- The part of a tripod's foot tray that touches the floor. It must grip polished floors without scratching them, and be replaceable by hand when worn.
- Datum: the point straight below the foot's pivot; "out" is away from the tripod's centre.
- Tray: flat underside, 48 mm wide, ending 38 mm out. The sole has 3 mm of height below it.
- The tray's floor is 2.5 mm thick, with two 8 mm holes, 20.5 mm inward and 27.5 mm out.
- Between them is an opening, 10.5 mm to each side of the datum, through which water must drain.
- Load: 150 N. It lands 8 mm out with the legs steep and 36 mm out with them nearly flat.
- Wet, sunlight, grit; 6,000 a year.

Grip without scratches means rubber, and EPDM stands up to sun and water. It is compression moulded.

The load decides the outline. It moves out to 36 mm, so the sole runs to 37 mm, just short of the tray's end; a shorter one would let the tray tip over its edge. Inward it goes to 30 mm, which covers the inner plug. It is 30 mm wide and 3 mm thick.

Two plugs, 8 mm across, push up through the tray's floor. Each has a barb that stands out 0.8 mm all round above the 2.5 mm floor, with a cone to lead it in. So the sole goes on without glue and pulls off by hand, and the barbs are small enough to strip from the mould.

A 14 mm square hole between the plugs lies under the tray's opening and lets water out.

The part in FreeCAD (millimetres):

```python
"""Sole. It reaches the tray's outer end, where the floor bears at wide splays. Two barbed plugs hold it, and the opening in the tray's floor drains through it."""

import FreeCAD as App
import Part
from FreeCAD import Vector

SOLE, SOLE_W, SOLE_T, SOLE_DRAIN, PLUG_D, PLUG_BARB, PLUG_PITCH, FLOOR_T = (-30, 37), 30, 3, 14, 8, 0.8, 48, 2.5
PLUGS = [(sum(SOLE) / 2 + s * PLUG_PITCH / 2, 0) for s in (1, -1)]

neck, top = PLUG_D / 2, SOLE_T + FLOOR_T
plug = Part.makeCylinder(neck, FLOOR_T, Vector(0, 0, SOLE_T)).multiFuse([
    Part.makeCylinder(neck + PLUG_BARB, 0.5, Vector(0, 0, top)),
    Part.makeCone(neck + PLUG_BARB, neck - 1, 3, Vector(0, 0, top + 0.5)),
])


def plate(length, width):
    """Plate with rounded corners, centred on the sole."""
    box = Part.makeBox(length, width, SOLE_T, Vector(sum(SOLE) / 2 - length / 2, -width / 2, 0))
    return box.makeFillet(3, [e for e in box.Edges if e.BoundBox.ZLength > SOLE_T / 2])


drain = plate(SOLE_DRAIN, SOLE_DRAIN)
sole = plate(SOLE[1] - SOLE[0], SOLE_W).cut(drain)
sole = sole.multiFuse([plug.translated(Vector(x, y, 0)) for x, y in PLUGS])

result = sole.removeSplitter()
Part.show(result)
```
